- The turning neck of a desktop robot: it carries the nodding head and lets cables through. 10,000 a year.
- Datum: neck axis and table, mm.
- Bearings: two, bore 17, 5 wide, lower faces at heights 72 and 87. The upper carries the neck's weight on its inner ring, 19.9 outside.
- Below them a gear slides on the same 17, and a ring caps the end at height 53: 2.2 screws 6.1 fore and aft, and a wedge on the right, 3.6 wide, 5 high, 5° a side.
- Nod axis: height 135, left to right. A 4 mm steel pin on each side is held from 8 to 16 out and loaded at 33.5 out, with 10.5 N when the robot is snatched up.
- Right side, at 16 out: a sprung gear with an upright ridge, 0.8 high, 45° flanks, which must be able to slip.
- Neck cover: 2.2 screws 12.7 fore and aft, its seats at height 120.
- Plugs to pass: 7.8 × 4.5 and 9 × 2.8.

Cables and bearings settle the shaft. A 12 mm bore passes each plug in turn, even between the two screw bosses at its lower end, and leaves walls of 2.1 to 2.3 mm inside the 17 mm bearings. The bore widens upward, so one pin can form it, and its upper edge is rounded for the cables.

I mould it in glass-filled nylon with 0.3 mm a side to spare, then turn the length below the 19.8 mm shoulder, which rests on the upper bearing.

On top, a 4 mm plate carries two lugs a side instead of one thick block, which would sink as it cools. The pin's load puts about 10.5 × 24.3 / 5.2 = 49 N on the outer lug, or 4 MPa. All four lugs are reamed in one pass to 3.97 mm, so the pins press in on one line.

The right outer lug has the groove for the gear's ridge. A thinner flange, 2 mm, takes the neck cover's screws.

The model, in CadQuery:

```python
"""Spindle."""

import math
import cadquery as cq

SIDES = (1, -1)
DRAFT = 0.6
WALL = 2
BOSS, PILOT, CLEAR = 4.4, 1.7, 2.5  # for 2.2 screws
BEARING_BORE = 17
BEARING_W = 5
BEARING_ZS = (72, 87)
SHOULDER_Z, SHOULDER_D = BEARING_ZS[1] + BEARING_W, 19.8
SPINDLE_END, SPINDLE_BORE, SPINDLE_CHAMFER, BORE_EDGE = 53, 12, 0.6, 0.8
CLUTCH_SCREWS, KEY_W, KEY_H, KEY_TAPER = [(0, 6.1), (0, -6.1)], 3.6, 5, 5
SEAT_STOCK = 0.3
DETENT = 0.8
PITCH_Z = 135
YOKE_Z, YOKE_T, SLEEVE_SCREWS = 120, 4, [(0, 12.7), (0, -12.7)]
INNER_LUG, OUTER_LUG, LUG_R = (7.8, 10.6), (12.8, 16), 7.3
PIN_D = 4
PIN_HOLE, PIN_MOUTH = PIN_D - 0.03, 4.6  # reamed and countersunk; the pin is knurled where it lies in the lugs
CHEEK_X = 31
BUSH_LENGTH = 5
BUSH_X = CHEEK_X + BUSH_LENGTH
PITCH_RAMP = 45


def slope(length, draft=DRAFT):
    return length * math.tan(math.radians(draft))


def peg(at, way, d, length, draft=DRAFT):
    """A boss or a core pin of diameter d at its start; it narrows by the draft, or widens if that is negative."""
    return cq.Solid.makeCone(d / 2, d / 2 - slope(length, draft), length, cq.Vector(*at), cq.Vector(*way))


def pilot(at, way, d, length):
    """A cored hole in which a screw forms its thread."""
    return peg(at, way, d + 0.06, length, 0.53)


def ridge(plane, length, ramp, grow=0.0):
    """A clutch ridge whose flanks rise at the angle ramp, or the groove that takes it."""
    top = 0.4 + grow
    foot = top + (DETENT + 0.3) / math.tan(math.radians(ramp))
    return (
        cq.Workplane(plane)
        .polyline([(-foot, -0.3), (foot, -0.3), (top, DETENT), (-top, DETENT)])
        .close()
        .extrude(length)
    )


def taper_key(outer, high):
    """The wedge of the clutch ring, or its slot in the end of the spindle."""
    top = KEY_W / 2 - slope(high, KEY_TAPER)
    return (
        cq.Workplane("YZ", origin=(SPINDLE_BORE / 2 - 0.3, 0, SPINDLE_END))
        .polyline([(-KEY_W / 2, 0), (KEY_W / 2, 0), (top, high), (-top, high)])
        .close()
        .extrude(outer - SPINDLE_BORE / 2 + 0.3)
    )


def spindle_bore():
    """The way for the neck cables, rounded at the top; the bosses for the clutch ring's screws stand in its lower end."""
    r, top = SPINDLE_BORE / 2, YOKE_Z + YOKE_T
    wide = r + slope(top - SPINDLE_END, 0.52)
    mid = BORE_EDGE * math.sqrt(0.5)
    bore = (
        cq.Workplane("XZ")
        .moveTo(0, top)
        .lineTo(0, SPINDLE_END)
        .lineTo(r, SPINDLE_END)
        .lineTo(wide, top - BORE_EDGE)
        .threePointArc((wide + BORE_EDGE - mid, top - BORE_EDGE + mid), (wide + BORE_EDGE, top))
        .close()
        .revolve(360, (0, 0, 0), (0, 1, 0))
    )
    for x, y in CLUTCH_SCREWS:
        bore = bore.cut(cq.Workplane(obj=peg((x, y, SPINDLE_END), (0, 0, 1), BOSS, 10.5)))
    return bore


def spindle_moulding():
    """The hollow yaw shaft with the yoke of the pitch joint."""
    r, shoulder, top = BEARING_BORE / 2 + SEAT_STOCK, SHOULDER_D / 2, YOKE_Z + YOKE_T
    shaft = (
        cq.Workplane("XZ")
        .polyline([
            (0, SPINDLE_END), (r, SPINDLE_END), (r, SHOULDER_Z), (shoulder, SHOULDER_Z), (shoulder, SHOULDER_Z + 2.5),
            (8.8, SHOULDER_Z + 4), (8.8, 107), (shoulder - 0.15, 109), (shoulder, YOKE_Z), (0, YOKE_Z),
        ])
        .close()
        .revolve(360, (0, 0, 0), (0, 1, 0))
    )
    yoke = cq.Workplane("XY", origin=(0, 0, YOKE_Z))
    plate = (
        yoke.rect(2 * OUTER_LUG[1] + 1, 2 * LUG_R + 1)
        .extrude(YOKE_T)
        .edges("|Z")
        .fillet(1)
        .union(yoke.circle(10.3).extrude(YOKE_T))
    )
    ears = (
        yoke.slot2D(2 * SLEEVE_SCREWS[0][1] + 6.4, 6.4, 90)
        .pushPoints(SLEEVE_SCREWS)
        .circle(CLEAR / 2)
        .extrude(WALL)
    )
    spindle = shaft.union(plate).union(ears)

    profile = (
        cq.Workplane("YZ", origin=(-40, 0, 0))
        .moveTo(LUG_R - 0.2, PITCH_Z)
        .lineTo(LUG_R, top)
        .lineTo(-LUG_R, top)
        .lineTo(0.2 - LUG_R, PITCH_Z)
        .threePointArc((0, PITCH_Z + LUG_R - 0.3), (LUG_R - 0.2, PITCH_Z))
        .close()
        .extrude(80)
    )
    for s in SIDES:
        for x0, x1 in (INNER_LUG, OUTER_LUG):
            lug = (
                cq.Workplane("XY", origin=(s * (x0 + x1) / 2, 0, top))
                .rect(x1 - x0 + 2 * slope(PITCH_Z - top, 0.52), 20)
                .extrude(20, taper=0.52)
            )
            spindle = spindle.union(profile.intersect(lug))

    side = cq.Plane(origin=(OUTER_LUG[1], 0, PITCH_Z - LUG_R - 0.5), xDir=(0, 1, 0), normal=(0, 0, 1))
    spindle = spindle.cut(spindle_bore()).cut(ridge(side, 2 * LUG_R + 2, PITCH_RAMP, 0.03))
    for x, y in CLUTCH_SCREWS:
        spindle = spindle.cut(cq.Workplane(obj=pilot((x, y, SPINDLE_END), (0, 0, 1), PILOT, 9)))
    return spindle.cut(taper_key(BEARING_BORE / 2 + 1, KEY_H + 0.5))


r, outside = BEARING_BORE / 2, SHOULDER_D / 2 + 1
turned = (  # what the lathe takes
    cq.Workplane("XZ")
    .polyline([
        (r - SPINDLE_CHAMFER, SPINDLE_END), (outside, SPINDLE_END), (outside, SHOULDER_Z),
        (r, SHOULDER_Z), (r, SPINDLE_END + SPINDLE_CHAMFER),
    ])
    .close()
    .revolve(360, (0, 0, 0), (0, 1, 0))
)
pin_hole = cq.Workplane("YZ", origin=(0, 0, PITCH_Z)).circle(PIN_HOLE / 2).extrude(BUSH_X, both=True)
spindle = spindle_moulding().cut(turned).cut(pin_hole)
for s in SIDES:
    mouth = peg((s * (OUTER_LUG[1] + 0.2), 0, PITCH_Z), (-s, 0, 0), PIN_MOUTH + 0.4, 1, 45)
    spindle = spindle.cut(cq.Workplane(obj=mouth))

result = spindle
```
